The lowest point of a spraying drone's tank is a spout that this part closes, while it passes the liquid on to the pump; it comes off by hand to clean the strainer. From the spout's lower end, z up, an outside thread M58 × 2 runs from z = 3.2 to 14, and a narrow lip, 34 to 35.6 mm across, presses on a 3 mm rubber gasket of 55.2 × 30 mm. A hose elbow with 8 mm of G1/4 thread enters from below and a strainer with 5 mm of G1/4 from above. The liquid stands at only 0.03 bar but may be any farm chemical; 600 a year are needed.

With so little pressure, chemicals and handling decide. Polypropylene resists the sprays and moulds cheaply. The mould gives plain bores, and both threads are cut afterwards, which saves unscrewing cores at this volume.

The cap is a cup 64 mm across with a 3 mm floor. Its M58 × 2 thread reaches up to z = 11.4, so about 8 mm, or four turns, engage. The floor stands at z = -2.6, which squeezes the 3 mm gasket by 0.4 mm under the lip.

A boss 19 mm across runs down from the floor to z = -16. One G1/4 thread goes right through it, 13.4 mm long, so the elbow's 8 mm and the strainer's 5 mm fit end to end without touching. Some 3 mm of wall stays round that thread.

The model, in FreeCAD:

```python
"""Outlet cap."""

import FreeCAD as App
import Part
from FreeCAD import Vector

G14 = 13.157
SUMP_D = 58
SPOUT_PITCH = 2


def boss(d, a, b):
    """A cylinder from point a to point b."""
    way = b - a
    return Part.makeCylinder(d / 2, way.Length, a, way)


def core_d(d, pitch):
    """The bore in which an inside thread is cut."""
    return d - 1.08 * pitch


def turned(profile):
    """Revolves an outline of (diameter, height) about the Z axis."""
    points = [Vector(d / 2, 0, z) for d, z in profile]
    outline = Part.Face(Part.makePolygon(points + points[:1]))
    return outline.revolve(Vector(0, 0, 0), Vector(0, 0, 1), 360)


SPOUT_NOSE = SUMP_D - 2.8
SPOUT_BORE = 34
OUTLET_GASKET = (SPOUT_NOSE, SPOUT_BORE - 4, 3)
OUTLET_FLOOR, OUTLET_LOW = 0.4 - OUTLET_GASKET[2], -16
OUTLET_THREAD = (11.4, OUTLET_FLOOR + 1.2 * SPOUT_PITCH)


def outlet_moulding():
    core, top = core_d(SUMP_D, SPOUT_PITCH), OUTLET_THREAD[0]
    return turned([
        (core + 0.15, top),
        (SUMP_D + 6.4, top),
        (SUMP_D + 6, OUTLET_FLOOR - 3),
        (19.4, OUTLET_FLOOR - 3),
        (19, OUTLET_LOW),
        (11.5, OUTLET_LOW),
        (11.2, OUTLET_FLOOR),
        (core - 0.15, OUTLET_FLOOR),
    ])


cap = outlet_moulding()
cap = cap.cut(boss(SUMP_D, Vector(0, 0, OUTLET_THREAD[0]), Vector(0, 0, OUTLET_THREAD[1])))
cap = cap.cut(boss(G14, Vector(0, 0, OUTLET_LOW), Vector(0, 0, OUTLET_FLOOR)))

result = cap.removeSplitter()
Part.show(result)
```
